- Right half of the outer skin of a 4 kg aircraft's body. Datum: x = 0 on the middle plane, y aft from the wing's leading edge, z up from the landing skid's sole.
- It meets the left half at x = 0 and shares its outline (half width / belly / back): y −268: 38/15/91; y −130: 46/7/108; y 110: 32/32/99; y 275: 10.6/64.4/85.6.
- Inside it stand a nose frame at y −268, bulkheads at y 45 and 131, and a battery tray at z 25. Under the tray a belly frame backs the skin from y −260 to 30, with a rib every 40 mm; a rail backs the hatch's lower edge, and the tail boom's socket lines the shell from y 166 to 255.
- A hatch takes the area above z 75 back to y −52, then up at 45°.
- Wing pylon: leads pass within 8 mm of the middle, y 33 to 162.
- Hand access: y 54 to 124, z 52 to 89.
- A plug, 21 mm along y by 10.4 high, passes at y −31, z 64.8.
- An M2 skid screw enters at x −6, y −238.
- Belly landings at 1 m/s sink; 35 °C.
- 100 a year.

The shell is a large, shallow shape that the frames inside hold stiff, so a thin skin is enough. I form it from ABS sheet with a 1.2 mm wall. At 100 a year a forming plug pays and an injection mould does not.

Splitting at the middle plane leaves no undercut, and 3° of draft above and below lets the shell leave its plug. Over most of its length the section is fuller than an ellipse, which leaves room in the corners for leads. The rim stops 0.08 mm short of the middle: half the bond line.

All openings are cut after forming. The plug's hole is 23.5 × 12.5 mm, at least 1 mm clear along each side. The hand opening has 6 mm corners and the pylon's throat 7 mm, so a cutter can turn in them and cracks have no sharp corner to start from. The skid screw gets a 2.4 mm hole.

The part in build123d (millimetres):

```python
"""Right shell."""

import math
from bisect import bisect
from functools import cache
from itertools import accumulate
from build123d import *

M2_CLEAR = 2.4
POD = [(-268, 38, 15, 91), (-200, 43, 9, 101), (-130, 46, 7, 108), (-50, 46, 7, 108), (20, 43, 11, 105), (110, 32, 32, 99), (200, 18, 53, 90), (275, 10.6, 64.4, 85.6)]  # y, half width, belly, back
SEAM_Y, POD_END = POD[0][0], POD[-1][0]
FULLNESS, POD_DRAFT, POD_WALL = 2.5, 3, 1.2
RIM = 0.08  # half the bond line between the shells
HATCH_Z = 75
HATCH_KNEE = -52
HATCH_END = -8
HATCH_ROUND = 20
SKID_SCREW_X = 6
SKID_SCREW_Y = -238
THROAT, THROAT_HALF, THROAT_ROUND = (33, 162), 8, 7  # opening under the pylon
WING_BULKHEADS = (45, 131)
SIDE_OPENING = ((54, 124), (52, 89))
SIDE_ROUND = 6
TRAY_Z = 25
DECK_Z = 48
DECK_THICK = 2
DECK_TOP = DECK_Z + DECK_THICK
BOARD = (52, 68, 1.6)
BOARD_Y = -25
SPACER = 8
ARMING_PINS = (-3, -6)
ARMING = (21, 10.4)
ARMING_REACH = 24.5
ARMING_OPENING = (23.5, 12.5)
ARMING_ROUND = 3.2
BOOM_Z = 75
LEFT, RIGHT = 1, -1


def tan(a):
    return math.tan(math.radians(a))


def block(x, y, z):
    """A box between limits."""
    low = Vector(min(x), min(y), min(z))
    return Solid.make_box(*(Vector(max(x), max(y), max(z)) - low), Plane(low))


def bar(start, way, d, length):
    return Solid.make_cylinder(d / 2, length, Plane(start, z_dir=way))


def blend(rows, at):
    """The rows' values at a place between them, on curves that never overshoot."""
    rates = [[(v - u) / (b[0] - a[0]) for u, v in zip(a, b)] for a, b in zip(rows, rows[1:])]
    slopes = [rates[0], *([2 * p * q / (p + q) if p * q > 0 else 0 for p, q in zip(a, b)] for a, b in zip(rates, rates[1:])), rates[-1]]
    k = min(max(bisect([r[0] for r in rows], at) - 1, 0), len(rows) - 2)
    h = rows[k + 1][0] - rows[k][0]
    t = (at - rows[k][0]) / h
    return [(1 + 2 * t) * (1 - t) ** 2 * a + t * (1 - t) ** 2 * h * p + t * t * (3 - 2 * t) * b + t * t * (t - 1) * h * q
            for a, b, p, q in zip(rows[k], rows[k + 1], slopes[k], slopes[k + 1])][1:]


def pod_section(y, half, z0, z1, fullness=FULLNESS, rim=None):
    """The pod's outline at y, with draft to each side of the seam. With rim: only its left half, from x = rim."""
    mid, high, edges = (z0 + z1) / 2, (z1 - z0) / 2, []
    for side in (LEFT, RIGHT):
        x0 = rim or 0
        wide = side * half - x0
        lean = tan(POD_DRAFT) * abs(wide)
        turns = [k * math.pi / 400 for k in range(401)]
        rise = [abs(math.sin(t)) ** (2 / fullness) if 0 < k < 400 else 0 for k, t in enumerate(turns)]
        fine = [Vector(x0 + wide * r, y, mid + (high - lean * r) * math.copysign(abs(math.cos(t)) ** (2 / fullness), math.cos(t))) for t, r in zip(turns, rise)]
        run = [0, *accumulate((b - a).length for a, b in zip(fine, fine[1:]))]
        spots = [(bisect(run, s := run[-1] * k / 12) - 1, s) for k in range(1, 12)]
        points = [fine[0], *(fine[i] + (fine[i + 1] - fine[i]) * ((s - run[i]) / (run[i + 1] - run[i])) for i, s in spots), fine[-1]]
        ways = [Vector(way * wide, 0, -lean).normalized() * (run[-1] / 12) for way in (1, -1)]
        edges.append(Edge.make_spline(points, ways, parameters=list(range(13)), scale=False))
    return Wire(edges if rim is None else [edges[0], Edge.make_line((rim, y, z0), (rim, y, z1))])


def pod_outline(y, wall=0.0, rim=None):
    half, z0, z1 = blend(POD, y)
    rounding = min(max((y - WING_BULKHEADS[1]) / (POD_END - WING_BULKHEADS[1]), 0), 1)
    return pod_section(y, half - wall, z0 + wall, z1 - wall, FULLNESS + (2 - FULLNESS) * rounding, rim)


@cache
def pod_body(wall=0.0, rim=None):
    """The pod less a wall, which runs on a little past both ends."""
    past = 0.5 * bool(wall)
    body = Solid.make_loft([pod_outline(SEAM_Y + (POD_END - SEAM_Y) * k / 27, wall, rim) for k in range(-2, 29)])
    return (body & block((-60, 60), (SEAM_Y - past, POD_END + past), (-10, 120))).solid()


BOARD_TOP = DECK_TOP + SPACER + BOARD[2]
ARMING_AT = Plane((ARMING_PINS[0] - ARMING_REACH, BOARD_Y + ARMING_PINS[1], BOARD_TOP + ARMING[1] / 2), x_dir=(0, 1, 0), z_dir=(-1, 0, 0)).location
SIDE_Z = sum(SIDE_OPENING[1]) / 2


def hatch_outline(gap=0.0):
    front = SEAM_Y + (gap or -10)
    return [(front, HATCH_Z + gap), (HATCH_KNEE - gap / 2, HATCH_Z + gap), (HATCH_END - gap, HATCH_Z + HATCH_END - HATCH_KNEE + gap / 2), (front, 125)]


def shell_room():
    """The inside of the left shell, run on past its ends and its rim."""
    return pod_body(POD_WALL, -RIM)


@cache
def make_left_shell():
    with BuildPart() as shell:
        add(pod_body(rim=RIM))
        add(shell_room(), mode=Mode.SUBTRACT)
        with BuildSketch(Plane.YZ.offset(-1)) as hatch:
            Polygon(*hatch_outline(), align=None)
            fillet(hatch.vertices().group_by(Axis.Y)[0].sort_by(Axis.X)[-1], HATCH_ROUND)
        extrude(amount=60, dir=(1, 0, 0), mode=Mode.SUBTRACT)
        with BuildSketch(Plane.XY.offset(BOOM_Z + 10)):
            with Locations((0, sum(THROAT) / 2)):
                RectangleRounded(2 * THROAT_HALF, THROAT[1] - THROAT[0], THROAT_ROUND)
        extrude(amount=40, mode=Mode.SUBTRACT)
        add(bar((SKID_SCREW_X, SKID_SCREW_Y, 0), (0, 0, 1), M2_CLEAR, TRAY_Z), mode=Mode.SUBTRACT)
    return shell.part


def side_window(grow=0.0):
    """The side opening's outline, drawn out through the right shell."""
    (front, back), (low, high) = SIDE_OPENING
    with BuildPart() as window:
        with BuildSketch(Plane.YZ.offset(-12)):
            with Locations(((front + back) / 2, SIDE_Z)):
                RectangleRounded(back - front + 2 * grow, high - low + 2 * grow, SIDE_ROUND + grow)
        extrude(amount=-40)
    return window.part


with BuildPart() as shell:
    add(mirror(make_left_shell(), Plane.YZ, mode=Mode.PRIVATE))
    add(side_window(), mode=Mode.SUBTRACT)
    with BuildSketch(Plane(ARMING_AT)):
        RectangleRounded(*ARMING_OPENING, ARMING_ROUND)
    extrude(amount=30, mode=Mode.SUBTRACT)

result = shell.part
```
